Main body of a 5.7 kg surveying instrument. Origin: pan axis at the shaft flange; x right, y rearward.

- Pan shaft: flange 34, pilot 16, three M4 on radius 12.5. Encoder below, 82 across.
- Lip seal: bore 117.4, down to z −42.4.
- Telescope: 62 wide, swings 75 about z 119. Sleeves: pilot 38, faces x ±43, four M3 on radius 22.5.
- Side covers: x ±61.5 at z 164, 2° wider downward; M2.5 at (y, z) ±26, 155; ±34, 79.5; ±38.5, −22.
- Panel: plane through y −96.9, z −48.3, leaning 23°; M3 at x ±52, 28 and 82 up.
- Rear cover: y 61; M2.5 at x ±45, z 3.25 ±29.25.
- M2.5 boards: y 50, 70 × 42 (z 3.25); x 50, 56 × 78 (z 28).
- Radio: y −51, x ±38, z −4. Tilt sensor: x −42, y ±17, z 66.
- Handle: M4 at z 164, x −48 and 49.5, y 6; pin 3 at x 46, y −8; contacts 6 at x −56.5, y −8.
- Plummet: 12, z 14, azimuth 215°.
- Plugs: three of rubber, 9.5, in the floor; M3 screws in the right upright's front, x 42.3, z 97 and 141.

IP65; 3,000 yearly.

The frame must hold the telescope's two bearing seats truly in line and give every other unit a place. One casting does this: both 38 mm seats are bored in one pass, and there is no joint between them that could shift. At 3,000 a year I die cast it in aluminium A380 and paint it.

Most walls are 3 to 4 mm. The uprights stand 67 mm apart at the floor and open slightly upward for draft. They are 79 mm deep at the tilt axis and narrow to about 56 at the top. The floor lies 80.5 mm below the tilt axis, so the telescope's 75 mm swing clears it.

Both uprights are hollow and open outward, so slides can form them and drives and boards go in from the side. Bays at front and rear do the same for panel and main board.

A round skirt below carries the seal's track. Three 9.5 mm holes in the floor let a driver reach the shaft's screws; rubber plugs then close them against rain.

CAD program (CadQuery, mm):

```python
"""Frame. The shaft flange, where the brief has z 0, lies here at z 122."""

import math
import cadquery as cq

SEAT_Z = 48.5
AXIS_Z = SEAT_Z + 192.5
SHRUNK = 0.3  # the smallest corner radius that an inset outline keeps
CAST = 3.2  # die castings
PILOT_D, FLANGE_D, BOLT_R = 38, 53, 22.5
HUB_D = 34
DECK_Z, DECK_T, DECK_BOLT_R, DECK_PILOT = 122, 5, 12.5, 16
HOUSING_TOP = 79
FRAME_Z0, FRAME_Z1, FLOOR_Z, GAP = 91, 286, 160.5, 67
SEAM_TOP, SEAM_LEAN = 61.5, 2
SKIRT_R, BELL_R = 61, 43
SKIRT_BORE = 117.4
NOSE_W, NOSE_TOP = 115, 159.5
REAR_W, REAR_TOP, REAR_Y = 100, 159.5, 61
BOSS_X = 43  # seat of the tilt sleeves
COVER_SCREWS = [(26, 277), (34, 201.5), (38.5, 100)]  # y to each side, z
PLUG_X, PLUG_UP = 42.3, 22
EAR_Z = 271
PLUMMET_Z = 136
PLUMMET_TURN = 215
PLUMMET_SEAT = 80.5
FRAME_GLAND = (40.8, 0.75)
PANEL_LEAN, PANEL_FOOT = 23, (-96.9, 73.7)
BACK_SCREWS = [(x, y) for x in (-52, 52) for y in (28, 82)]
STUDS = [(-48, 6), (49.5, 6)]
CONTACT_AT = (-56.5, -8)
HANDLE_KEY = (46, -8)  # a pin that ends the sideways shift which unhooks the handle, and keeps a reversed handle off
MAIN_HOLES = (70, 42)
MAIN_AT = (0, 50, (FRAME_Z0 + REAR_TOP) / 2)
DRIVE_HOLES = (56, 78)
DRIVE_AT = (50, 0, 150)
SENSOR_SCREWS, SENSOR_X = [(-17, 188), (17, 188)], 42
RADIO_SCREWS, RADIO_Y = [(-38, 118), (38, 118)], -51
CABLE_WAY = (14, 140)
PITCH = {2: 0.4, 2.5: 0.45, 3: 0.5, 4: 0.7, 5: 0.8}
SIDE, FRONT = "YZ", "XZ"  # sketch planes: (y, z) along +x, and (x, z) along -y
UP, DOWN, LEFT, RIGHT, FORE, AFT = (0, 0, 1), (0, 0, -1), (-1, 0, 0), (1, 0, 0), (0, -1, 0), (0, 1, 0)
PANEL = cq.Plane(
    cq.Vector(0, *PANEL_FOOT),
    cq.Vector(*RIGHT),
    cq.Vector(0, -math.cos(math.radians(PANEL_LEAN)), math.sin(math.radians(PANEL_LEAN))),
)


def tan(degrees):
    return math.tan(math.radians(degrees))


def polar(r, degrees):
    return r * math.cos(math.radians(degrees)), r * math.sin(math.radians(degrees))


def circle_of(r, count, first=0):
    return [polar(r, first + 360 * k / count) for k in range(count)]


def corners(x, y):
    return [(-x, -y), (x, -y), (x, y), (-x, y)]


def oblong(x0, x1, y0, y1, r=0):
    return [(x0, y0, r), (x1, y0, r), (x1, y1, r), (x0, y1, r)]


def centred(w, h, r=0, at=(0, 0)):
    return oblong(at[0] - w / 2, at[0] + w / 2, at[1] - h / 2, at[1] + h / 2, r)


def outline(workplane, points, inset=0):
    """A closed wire through corners (x, y) or (x, y, radius). inset moves every side inward."""
    spots = [cq.Vector(p[0], p[1], 0) for p in points]
    hand = math.copysign(1, sum(a.cross(b).z for a, b in zip(spots, spots[1:] + spots[:1])))
    ends = []
    for k, point in enumerate(points):
        before = (spots[k] - spots[k - 1]).normalized()
        after = (spots[(k + 1) % len(spots)] - spots[k]).normalized()
        corner = spots[k] + cq.Vector(0, 0, hand).cross(before + after) * (inset / (1 + before.dot(after)))
        r, turn = point[2] if len(point) > 2 else 0, math.atan2(before.cross(after).z, before.dot(after))
        if r > 0:
            r = max(r - inset * math.copysign(1, turn * hand), SHRUNK)
            leg = r * math.tan(abs(turn) / 2)
            middle = corner + (after - before).normalized() * (r * (1 / math.cos(turn / 2) - 1))
            ends.append((corner - before * leg, middle, corner + after * leg))
        else:
            ends.append((corner, None, corner))
    drawing = workplane.moveTo(ends[0][0].x, ends[0][0].y)
    for k, (start, middle, end) in enumerate(ends):
        if k > 0:
            drawing = drawing.lineTo(start.x, start.y)
        if middle is not None:
            drawing = drawing.threePointArc((middle.x, middle.y), (end.x, end.y))
    return drawing.close()


def prism(points, plane, z0, z1, draft=0, inset=0):
    """The outline from z0 to z1 above the plane, narrowing by the draft angle."""
    first = outline(cq.Workplane(plane).workplane(offset=z0), points, inset)
    if not draft:
        return first.extrude(z1 - z0)
    last = outline(cq.Workplane(plane).workplane(offset=z1), points, inset + abs(z1 - z0) * tan(draft))
    return cq.Workplane(obj=cq.Solid.makeLoft([first.val(), last.val()], True))


def turned(profile, at=(0, 0, 0), way=UP):
    """A profile of (radius, height) revolved about the line from at along way."""
    across = cq.Vector(*(RIGHT if way[2] else UP))
    plane = cq.Plane(cq.Vector(*at), across, across.cross(cq.Vector(*way)))
    return outline(cq.Workplane(plane), profile).revolve(360, (0, 0, 0), (0, 1, 0))


def post(at, way, d, length, draft=0):
    """A round boss or pin from at along way, narrowing by the draft angle."""
    return turned([(0, 0), (d / 2, 0), (d / 2 - length * tan(draft), length), (0, length)], at, way)


def hole(kind, at, way, d, depth, blind=False):
    """A machined hole from at along way. kind: drill, ream, tap, sink (90 degrees), mill (flat floor) or bore (milled, then bored).
    Only tapped holes are blind."""
    r = d / 2
    if kind == "sink":
        profile = [(0, -0.5), (r + 0.5, -0.5), (0, r)]
    elif not blind:
        profile = [(0, 0), (r, 0), (r, depth), (0, depth)]
    else:
        core = round(d - PITCH[d], 2) / 2
        drilled = depth + 2 * PITCH[d]  # how deep the drill's full diameter goes
        profile = [(0, 0), (r, 0), (r, depth), (core, depth), (core, drilled), (0, drilled + core * tan(20))]
    return turned(profile, at, way).val()


DECK_BOLTS = circle_of(DECK_BOLT_R, 3, PLUMMET_TURN + 60)


def seam(z):
    """Where the frame ends and a side cover begins."""
    return SEAM_TOP + (FRAME_Z1 - z) * tan(SEAM_LEAN)


def shoulder(z):
    """0 up to the tilt axis, 1 at the top: there the uprights draw in."""
    return max(z - AXIS_Z, 0) / (FRAME_Z1 - AXIS_Z)


def depth(z):
    """Half the depth of an upright."""
    return 46 - 0.044 * (z - FRAME_Z0) - 9.4 * shoulder(z) ** 2.6


LEVELS = range(FRAME_Z0 - 5, FRAME_Z1 + 6, 17)


def upright_face(x, inset=0):
    """The outline at x of an upright seen from the side."""
    front = [(inset - depth(z), z) for z in LEVELS]
    back = [(-y, z) for y, z in reversed(front)]
    return cq.Workplane(SIDE).workplane(offset=x).spline(front).lineTo(*back[0]).spline(back).close()


def bell(wall=0):
    """The room for the pan encoder, or its outside."""
    top = DECK_Z + 1 + wall * 1.6
    room = turned([(0, FRAME_Z0 - 1), (BELL_R + wall, FRAME_Z0 - 1), (BELL_R + wall - 1.5, top, 3 + wall), (0, top)])
    if wall:
        room = room.intersect(prism([(-60, 80), (60, 80), (60, top - 1.8), (0, top - 0.3), (-60, top - 1.8)], SIDE, -60, 60))  # draft for the slides
    return room


def side_room(side, wall=CAST):
    """The hollow of an upright, open toward its cover."""
    inner, outer = GAP / 2 + 0.8 + wall, 75
    sections = [upright_face(side * inner, wall + 0.8).val(), upright_face(side * outer, wall - 0.3).val()]
    limits = [
        (side * (inner + 0.1), FRAME_Z0 + wall + 0.8, 2),
        (side * outer, FRAME_Z0 + wall - 0.3),
        (side * outer, FRAME_Z1 - wall + 0.3),
        (side * (inner + 0.9), FRAME_Z1 - wall - 0.8, 2),
    ]
    return cq.Workplane(obj=cq.Solid.makeLoft(sections, True)).intersect(prism(limits, FRONT, -60, 60))


def side_pocket(side):
    """That hollow less the bosses which stand in it."""
    way, root = (side, 0, 0), side * (GAP / 2 + 2)
    pocket = (
        side_room(side)
        .cut(bell(CAST))
        .cut(post((root, 0, AXIS_Z), way, FLANGE_D + 1.5, BOSS_X + 0.5 - abs(root), 3))
    )
    for y, z in COVER_SCREWS:
        for s in (-1, 1):
            boss = oblong(*sorted((s * (y - 2.7), s * (y + 12))), z - 2.7, z + (2.7 if z < EAR_Z else 8), 2.5)
            pocket = pocket.cut(prism(boss, SIDE, side * 72, root, -0.7))
            if z < FLOOR_Z:  # the land for the cover's seal in the corner
                land = oblong(*sorted((s * (y + 2.7), s * (y + 12))), z - 12, z)
                pocket = pocket.cut(prism(land, SIDE, side * 72, root, -0.7))
    x, y = STUDS[side > 0]
    pocket = pocket.cut(prism(centred(9, 12, 2, (y, FRAME_Z1)), SIDE, side * 76, root, -1))  # pad for the handle stud
    if side > 0:
        for y, z in corners(DRIVE_HOLES[0] / 2, DRIVE_HOLES[1] / 2):
            pocket = pocket.cut(post((DRIVE_AT[0], y, DRIVE_AT[2] + z), LEFT, 6, DRIVE_AT[0] - root, -2))
    else:
        for y, z in SENSOR_SCREWS:
            pocket = pocket.cut(post((-SENSOR_X - 0.4, y, z), RIGHT, 8, SENSOR_X + 0.4 + root, -3))
    return pocket


def tunnel(toward):
    """The room between the uprights' feet, and the bay in front of it (-1) or behind (1)."""
    plane = FRONT if toward < 0 else cq.Plane(cq.Vector(0, 0, 0), cq.Vector(*LEFT), cq.Vector(*AFT))
    wide, top, reach = (NOSE_W, NOSE_TOP, 1.9) if toward < 0 else (REAR_W, REAR_TOP, 0.8)
    room = (
        prism(oblong(-wide / 2, wide / 2, FRAME_Z0, top, 6), plane, 40, 100, -1, CAST + reach)
        .cut(upright_face(-80, -0.05).extrude(160))
        .union(prism(oblong(-GAP / 2 + CAST - 0.3, GAP / 2 - CAST + 0.3, FRAME_Z0 + CAST + 2.9, top - CAST - 2.9, 2), plane, 0, 48, -1))
        .cut(bell(CAST))
    )
    if toward < 0:
        for x, y in BACK_SCREWS:
            z = PANEL.toWorldCoords((x, y)).z - 1.3
            boss = oblong(*sorted((math.copysign(abs(x) - 3, x), math.copysign(70, x))), z - 4, z + (4 if y < 50 else 12), 2)
            room = room.cut(prism(boss, plane, 101, 40, -0.8))
        for x, z in RADIO_SCREWS:
            room = room.cut(post((x, RADIO_Y, z), AFT, 6, 9, -3))
    else:
        for x, z in rear_screws():
            boss = centred(14, 14, 3, (x + math.copysign(4, x), z + math.copysign(4, z - MAIN_AT[2])))
            room = room.cut(prism(boss, plane, 70, 40, -1))
        for x, z in corners(MAIN_HOLES[0] / 2, MAIN_HOLES[1] / 2):
            room = room.cut(post((x, MAIN_AT[1], MAIN_AT[2] + z), FORE, 6, 9, -3))
    return room


def rear_screws():
    return [(x, MAIN_AT[2] + z) for x, z in corners(REAR_W / 2 - 5, (REAR_TOP - FRAME_Z0) / 2 - 5)]


def plummet_at(r):
    return (*polar(r, PLUMMET_TURN), PLUMMET_Z)


PLUMMET_OUT, PLUMMET_IN = (*polar(1, PLUMMET_TURN), 0), (*polar(-1, PLUMMET_TURN), 0)


def frame_casting():
    half, flare = GAP / 2, (FRAME_Z1 + 10 - FLOOR_Z) * tan(0.7)
    gap = [(-half, FLOOR_Z, 4), (half, FLOOR_Z, 4), (half + flare, FRAME_Z1 + 10), (-half - flare, FRAME_Z1 + 10)]
    frame = upright_face(-80).extrude(160).cut(prism(gap, FRONT, -60, 60))

    def rims_gap(edge):
        middle = edge.positionAt(0.5)
        return abs(middle.x) < 40 and FLOOR_Z - 1 < middle.z < FRAME_Z1 and abs(middle.y) > 20

    frame = frame.edges().filter(rims_gap).fillet(2.5)
    sides = [
        (-seam(FRAME_Z0), FRAME_Z0),
        (seam(FRAME_Z0), FRAME_Z0),
        (SEAM_TOP, FRAME_Z1 - 0.4),
        (SEAM_TOP - 4, FRAME_Z1),
        (4 - SEAM_TOP, FRAME_Z1),
        (-SEAM_TOP, FRAME_Z1 - 0.4),
    ]
    frame = frame.intersect(prism(sides, FRONT, -60, 60))

    # the nose that carries the panel
    nose = prism(oblong(-NOSE_W / 2, NOSE_W / 2, FRAME_Z0 + 0.1, NOSE_TOP, 3), FRONT, 40, 95, 1)
    frame = frame.union(nose.cut(cq.Workplane(PANEL).rect(400, 400).extrude(100)))
    frame = frame.union(prism(oblong(-REAR_W / 2, REAR_W / 2, FRAME_Z0 + 0.1, REAR_TOP, 4), FRONT, -40, -REAR_Y, 1))

    # the plummet's boss
    boss = prism(oblong(-seam(PLUMMET_Z) + 0.8, -NOSE_W / 2 + 2, PLUMMET_Z - 11, PLUMMET_Z + 11, 3), FRONT, 42, 60, 2)
    seat = cq.Plane(cq.Vector(*plummet_at(PLUMMET_SEAT)), cq.Vector(*UP), cq.Vector(*PLUMMET_OUT))
    frame = frame.union(boss.cut(cq.Workplane(seat).rect(200, 200).extrude(50)))

    skirt = [
        (SKIRT_R - 3.7, FRAME_Z0 + 0.5),
        (SKIRT_R - 3.7, FRAME_Z0),
        (SKIRT_R - 2.9, HOUSING_TOP + 0.6),
        (SKIRT_R - 0.5, HOUSING_TOP + 0.6),
        (SKIRT_R - 0.2, FRAME_Z0),
        (SKIRT_R - 0.2, FRAME_Z0 + 0.5),
    ]
    frame = frame.union(turned(skirt))
    for side in (-1, 1):
        frame = (
            frame.cut(side_pocket(side))
            .cut(tunnel(side))
            .cut(post((side * (BOSS_X + 1), 0, AXIS_Z), (-side, 0, 0), PILOT_D - 0.8, 12, 2))
        )
    return (
        frame.cut(bell())
        .cut(prism(centred(7.6, 13, 3.6, (-47.2, PLUMMET_Z)), SIDE, -70, -56, 2))  # takes the lump out of the plummet's boss
        .union(post((0, 0, DECK_Z + 1.5), DOWN, HUB_D + 2, 2, 5))  # pad for the pan shaft
    )


SLEEVE_BOLTS = circle_of(BOLT_R, 4, 45)
SLIP_LEAD = polar(26, 90)  # the slip ring's plug of 11 x 2.8 passes here
FRAME_HOLES = [
    hole("mill", (0, 0, DECK_Z - 1), UP, HUB_D + 5, 1),
    hole("bore", (0, 0, DECK_Z), UP, DECK_PILOT, DECK_T + 1.5),
    hole("mill", (*SLIP_LEAD, DECK_Z - 1), UP, 13, DECK_T + 2.5),
    hole("mill", (0, 0, HOUSING_TOP + 0.6), UP, SKIRT_BORE, 7),
    hole("drill", (*HANDLE_KEY, FRAME_Z1), DOWN, 3.1, 4.2),
    *[hole("tap", (x, y, FRAME_Z1), DOWN, 4, 7.5) for x, y in STUDS],
    hole("drill", (*CONTACT_AT, FRAME_Z1), DOWN, 6, 4.5),
    *[tool for s in (-1, 1) for tool in (
        hole("mill", (s * (BOSS_X + 1), 0, AXIS_Z), (-s, 0, 0), FLANGE_D + 3, 1),
        hole("mill", (s * BOSS_X, 0, AXIS_Z), (-s, 0, 0), PILOT_D - 0.4, 9.5),
        hole("mill", (s * BOSS_X, 0, AXIS_Z), (-s, 0, 0), *FRAME_GLAND),
        *[hole("tap", (s * BOSS_X, y, AXIS_Z + z), (-s, 0, 0), 3, 5.8, True) for y, z in SLEEVE_BOLTS],
        *[hole("tap", (s * (seam(z) + 0.1), k * y, z), (-s, 0, 0), 2.5, 8, True) for y, z in COVER_SCREWS for k in (-1, 1)],
        hole("mill", (s * 39.5, *CABLE_WAY), (-s, 0, 0), 16, 10))],  # cable ways
    hole("bore", (BOSS_X, 0, AXIS_Z), LEFT, PILOT_D, 2 * BOSS_X),  # both seats in line
    *[hole("tap", (DRIVE_AT[0], y, DRIVE_AT[2] + z), LEFT, 2.5, 5.2, True) for y, z in corners(DRIVE_HOLES[0] / 2, DRIVE_HOLES[1] / 2)],
    *[tool for y, z in SENSOR_SCREWS for tool in (  # faced in the set-up of the trunnion seats; the sensor is swung to zero in its holes
        hole("mill", (-SENSOR_X - 0.4, y, z), RIGHT, 10, 0.4), hole("tap", (-SENSOR_X, y, z), RIGHT, 2.5, 5.2, True))],
    *[hole("tap", (x, REAR_Y, z), FORE, 2.5, 6.5, True) for x, z in rear_screws()],
    *[hole("tap", (x, MAIN_AT[1], MAIN_AT[2] + z), FORE, 2.5, 5.2, True) for x, z in corners(MAIN_HOLES[0] / 2, MAIN_HOLES[1] / 2)],
    *[hole("tap", (x, RADIO_Y, z), AFT, 2.5, 5.2, True) for x, z in RADIO_SCREWS],
    *[tool for z in (AXIS_Z - PLUG_UP, AXIS_Z + PLUG_UP) for tool in (
        hole("mill", (PLUG_X, -depth(z) - 1, z), AFT, 6.4, 1.6), hole("tap", (PLUG_X, 0.6 - depth(z), z), AFT, 3, 4.2))],
    *[hole("tap", PANEL.toWorldCoords((x, y)).toTuple(), (PANEL.zDir * -1).toTuple(), 3, 7, True) for x, y in BACK_SCREWS],
]
DECK_TOP, DRIVER_WAY = DECK_Z + DECK_T + 0.8, 9.5
FRAME_JIG_HOLES = [
    *[tool for x, y in DECK_BOLTS for tool in (
        hole("drill", (x, y, FLOOR_Z), DOWN, DRIVER_WAY, 8), hole("drill", (x, y, DECK_TOP), DOWN, 4.5, 6), hole("sink", (x, y, DECK_TOP), DOWN, 9.2, 0))],
    hole("ream", plummet_at(PLUMMET_SEAT + 1), PLUMMET_IN, 12, 52),
]
blank = frame_casting()
holes = FRAME_HOLES + FRAME_JIG_HOLES

result = blank.cut(cq.Workplane().newObject(holes))
```
